An optical table's top is a bonded sandwich, 1500 × 1000 mm and 200 mm thick. This part is its lower face. Positions are from the centre, in mm, with the front at negative y.

- Above it: a thin-walled steel core, 188 mm high, and side walls, all glued on.
- Below it: four glued load plates, 212 mm square, centred at x ±494, y ±309. Each passes up to 3.5 kN into the supports.
- An M6 earth rod comes through at (350, -473), and its lug must make contact with this part.
- Two cable clips sit underneath at (340, -413) and (165, -365), each on an M4 × 6 screw. There is no access from above.
- It works with a 6 mm upper face for bending stiffness; a load of 1200 kg at mid-span is the worst case.
- Out of sight, indoors. 300 a year.

Stiffness sets this part. With 1200 kg at mid-span between the supports, the bending moment is about 2.9 kN m. Divided by the 194 mm between the middles of the two faces, that is 15 kN spread over 6000 mm² of steel, or about 2.5 N/mm². So plain S235 is strong enough, and since nobody sees it, stainless would be wasted money.

I match the upper face at 6 mm, which keeps the sandwich balanced, and laser cut the sheet to 1500 × 1000 mm with 3 mm corner radii.

There are only three holes. A 7 mm one clears the earth rod, and the lug lies on bare metal round it. Two are tapped M4 for the clips, because no nut can be reached inside a closed top. Through a 0.8 mm clip the 6 mm screw enters 5.2 mm, so it ends within the sheet. These threads are plugged during coating and gluing. The rest is painted black, with the glue faces left bare.

CAD program (OpenSCAD, mm):

```openscad
// Bottom skin.

$fn = 96;

LENGTH = 1500;
WIDTH = 1000;
SKIN = 6;
SKIN_R = 3;
KNOB_X = 225;
ROD_X = 350;
ROD_Y = -473;
M6_CLEAR = 7;
LOOP_Y = -355;
CLIP_ARM = 10;
CLIP_SPAN = 60;
M4 = 4;
LOOP_X = KNOB_X - CLIP_SPAN;
TOP_CLIPS = [
    [ROD_X - CLIP_ARM, ROD_Y + CLIP_SPAN],
    [LOOP_X, LOOP_Y - CLIP_ARM]
];
eps = 0.01;

module skin() {
    linear_extrude(SKIN)
        offset(r = SKIN_R)
            square([LENGTH - 2 * SKIN_R, WIDTH - 2 * SKIN_R], center = true);
}

module hole(d) {
    translate([0, 0, -eps])
        cylinder(d = d, h = SKIN + 2 * eps);
}

difference() {
    skin();

    // for the earth rod
    translate([ROD_X, ROD_Y])
        hole(M6_CLEAR);

    // tapped for the cable clips, each under an open cell; plugged for coating and bonding
    for (clip = TOP_CLIPS)
        translate(clip)
            hole(M4);
}
```
